This part closes the dry box of a pool robot against 3 m of water and carries its pump. From the centre of the box's rim, z up: the opening is 272 × 107 mm, radius 8, with a 3 mm sealing cord 4.2 outside it; 3.5 mm screws stand at x ±26, ±78, ±130, y ±65, and at x ±147.5, y 0. The pump motor, 57 × 62, hangs at y 11.5 with its face at z 50 (pilot 22, four M3 on 28) and gives off heat through a 3 mm side pad round its laminations, which are 55.8 across, from z 2 to 40. Its seal housing seats at z 63, with a 37 mm spigot and 3.5 mm screws at ±18. Four duct feet stand at z 17, 50 from the shaft, on the diagonals. Two floats need pegs at x ±124, y −34.5 and 35.5. Eight M16 fittings sit at x ±60, ±88, y −34.5 and 31.5.

Pressure, a hot motor and many fittings meet here, so I choose PBT-GF30: stiff, and steady in water. One moulding forms all the seats.

The plate is 304 × 139 × 3.5 mm. Resting on the rim, it sees 0.75 × 0.03 × 107² / 3.5² = 21 MPa before the openings are counted. A 3 mm deep lip inside the rim places it.

The motor hangs in a tower with a 61 mm bore that narrows slightly upward. That squeezes the 3 mm pad, and the heat passes through a 3.5 mm wall into the water outside. On top, a collar with a 37 mm bore and four bosses takes the seal housing.

Bosses carry the duct's feet, 20 mm posts hold the floats, and the fittings have plain 16.2 mm holes, which need no moulded threads.

The part in CadQuery (millimetres):

```python
"""Box cover. Z points up; the centre of the box's rim lies at (0, -23.5, 130)."""

import math
import cadquery as cq

DRAFT = 0.6
MEDIUM = 3.5
WEB_ROOT = 1.2
PILOT, CLEAR = 0.8, 0.4  # pilot hole as a share of the screw; play in a clearance hole
PUMP_AT = (0, -12)
PORT_THREAD = 16
BOX_Y = -23.5
BOX = (272, 107, 8)
BOX_WALL = 3.5
BOX_TOP = 130
FLANGE_OUT = 16
BOX_SCREW_OUT = 11.5
BOX_SCREWS = [(x, BOX_Y + s * (BOX[1] / 2 + BOX_SCREW_OUT)) for x in (-130, -78, -26, 26, 78, 130) for s in (1, -1)]
BOX_SCREWS += [(s * (BOX[0] / 2 + BOX_SCREW_OUT), BOX_Y) for s in (1, -1)]
PUMP_Z = 180
MOTOR_PILOT = 22
MOTOR_PCD = 28
PUMP_MOTOR = (57, 62)
SEAT = 13
HOUSING_SCREW = 18
RING_D = 37
SOCKETS = {"nose pod": (-60, -58), "tether": (60, -58), "flank pod": (88, -58), "tail pod": (88, 8), "keys": (-88, -58), "charge": (60, 8), "water probe": (-88, 8), "relief valve": (-60, 8)}
FOAM_AT = (124, -23)
FOAM_POSTS = [(0, -35), (0, 35)]
DUCT_LEG_R = 50
DUCT_FOOT = 147
SIDES = (1, -1)


def tan(degrees):
    return math.tan(math.radians(degrees))


def cone(d, z0, z1, draft=DRAFT):
    """A round body, d across at z0, that narrows toward z1."""
    length = abs(z1 - z0)
    return cq.Solid.makeCone(d / 2, d / 2 - length * tan(draft), length, cq.Vector(0, 0, z0), cq.Vector(0, 0, z1 - z0))


def outline(w, h, r, z=0):
    return cq.Sketch().rect(w, h).vertices().fillet(r).moved(cq.Location((0, 0, z)))


def grown(size, by):
    w, h, r = size
    return w + 2 * by, h + 2 * by, r + by


def block(size, z0, z1, draft=DRAFT):
    """A body of (width, length, corner radius) at z0 that narrows toward z1."""
    end = grown(size, -abs(z1 - z0) * tan(draft))
    return cq.Workplane("XY").placeSketch(outline(*size, z0), outline(*end, z1)).loft(ruled=True)


def tube(d, bore, tip, root):
    """A boss or sleeve, d across at its tip; both its faces are drafted."""
    return cone(d, tip, root, -DRAFT).cut(cone(bore + 0.1, tip, root))


def boss(screw, tip, root):
    return tube(2.1 * screw, PILOT * screw, tip, root)


def placed(body, spots):
    """Copies of a body at the points of a workplane."""
    return spots.eachpoint(lambda loc: body.moved(loc), True)


top = BOX_TOP + BOX_WALL
lip = block(grown(BOX, -0.3), BOX_TOP, BOX_TOP - 3).cut(block(grown(BOX, -2.5), BOX_TOP, BOX_TOP - 3, -DRAFT))
cover = block(grown(BOX, FLANGE_OUT), BOX_TOP, top).union(lip).translate((0, BOX_Y, 0))

# the pump motor's tower
pump = cq.Workplane("XY", origin=(*PUMP_AT, 0))
x, y = PUMP_AT
cover = (
    cover.union(placed(cone(PUMP_MOTOR[0] + 4 + 2 * BOX_WALL, top, PUMP_Z + BOX_WALL), pump))
    .cut(placed(cone(PUMP_MOTOR[0] + 4, BOX_TOP, PUMP_Z), pump))
    .edges(cq.selectors.BoxSelector((x - 1, y - 1, BOX_TOP + 1), (x + 1, y + 1, PUMP_Z + 1)))
    .fillet(WEB_ROOT)
)

# the motor's seat and the collar that its seal housing closes
port = cq.Workplane("XY", origin=(*PUMP_AT, PUMP_Z))
face = PUMP_Z + BOX_WALL
cover = (
    cover.union(placed(cone(RING_D + 7.4, SEAT, 1.5, -DRAFT), port))
    .edges(cq.selectors.BoxSelector((x - 1, y - 1, face - 0.5), (x + 1, y + 1, face + 0.5)))
    .edges(cq.selectors.RadiusNthSelector(0))
    .fillet(WEB_ROOT)
)
housing_screws = port.rarray(2 * HOUSING_SCREW, 2 * HOUSING_SCREW, 2, 2)
cover = (
    cover.union(placed(cone(2.1 * MEDIUM, SEAT, 1.5, -DRAFT), housing_screws))
    .cut(placed(cone(PILOT * MEDIUM + 0.1, SEAT, BOX_WALL - 0.2), housing_screws))
    .cut(placed(cone(RING_D, SEAT, BOX_WALL), port))
)
below = cq.Workplane("XY", origin=(*PUMP_AT, PUMP_Z - 1))
cover = cover.cut(below.circle((MOTOR_PILOT + 0.1) / 2).extrude(BOX_WALL + 1))
below = cq.Workplane("XY", origin=(*PUMP_AT, PUMP_Z - 1))
cover = cover.cut(below.polarArray(MOTOR_PCD / 2, 45, 360, 4).circle((3 + CLEAR) / 2).extrude(BOX_WALL + 1))

cover = cover.union(placed(boss(MEDIUM, DUCT_FOOT, top), pump.polarArray(DUCT_LEG_R, 45, 360, 4)))

foam_posts = [(side * FOAM_AT[0] + dx, FOAM_AT[1] + dy) for side in SIDES for dx, dy in FOAM_POSTS]
cover = cover.union(placed(tube(8, 4, top + 20, top), cq.Workplane("XY").pushPoints(foam_posts)))

screw_holes = cq.Workplane("XY", origin=(0, 0, BOX_TOP)).pushPoints(BOX_SCREWS).circle((MEDIUM + CLEAR) / 2).extrude(BOX_WALL)
# M16 x 1.5 tails of the M12 panel sockets, the probe and the valve
socket_holes = cq.Workplane("XY", origin=(0, 0, BOX_TOP)).pushPoints(list(SOCKETS.values())).circle((PORT_THREAD + 0.2) / 2).extrude(BOX_WALL)
cover = cover.cut(screw_holes).cut(socket_holes)

result = cover
```
